- A hidden anchor inside a handlebar's crossbar. One bolt from below pulls on it and so clamps the bar to its saddle.
- Crossbar: aluminium tube, 430 mm long, raw bore 17.4 mm, open at both ends during assembly. One 8.5 mm hole through the lower wall, 215 mm from either end.
- Bolt: M8, enters through that hole, square to the bar. Its tip ends 5.4 mm above the bar's axis. Tightening to 20 Nm pulls with about 12.5 kN.
- The tube's wall, 2.4 mm thick, must not be dented round the hole.
- The fitter has to bring the part to the hole from one end, blind, and line it up with the bolt.
- Dry inside. 30,000 pieces a year.

A plain nut would press 12.5 kN into the wall right beside the hole. A round bar that nearly fills the bore spreads it, so I take 6061-T6, 17 mm across and 40 mm long. The 0.4 mm of clearance lets it slide through the raw tube.

The M8 thread goes right across the middle. Drawn down against the wall, the part gives the bolt about 13.6 mm of thread, 1.7 diameters, which suits steel in aluminium. The bolt's tip stays inside it.

For the blind fitting there is a slot in one end, 2.5 mm wide and deep. A long screwdriver pushes the insert in and turns it. The slot runs parallel to the thread, so the blade shows which way the thread points. A 9 mm countersink at the thread's mouth catches the bolt if the aim is slightly off.

It is turned from drawn bar with 1 mm end chamfers, slotted, then drilled and tapped in a jig that locates in the slot.

The model, in CadQuery:

```python
"""Bar insert. A long screwdriver in the slot pushes it in and turns its countersunk thread over the bar's hole."""

import cadquery as cq

BOLT_D = 8
BARREL_D, BARREL_L, BARREL_CHAMFER, BARREL_SINK, SLOT_W, SLOT_DEPTH = 17, 40, 1, 9, 2.5, 2.5


def cross_tapped(d, length, edge, thread):
    """A chamfered rod along Y with a thread across its middle."""
    rod = cq.Workplane("XZ").circle(d / 2).extrude(length / 2, both=True)
    rod = rod.edges("%CIRCLE").chamfer(edge)
    return rod.cut(cq.Workplane("XY").circle(thread / 2).extrude(d / 2, both=True))


sink = cq.Workplane(
    obj=cq.Solid.makeCone(BARREL_SINK / 2, 0, BARREL_SINK / 2, pnt=cq.Vector(0, 0, -BARREL_D / 2))
)
slot = cq.Workplane("XY").box(SLOT_W, 2 * SLOT_DEPTH, BARREL_D).translate((0, -BARREL_L / 2, 0))

barrel = cross_tapped(BARREL_D, BARREL_L, BARREL_CHAMFER, BOLT_D).cut(sink).cut(slot)

result = barrel
```
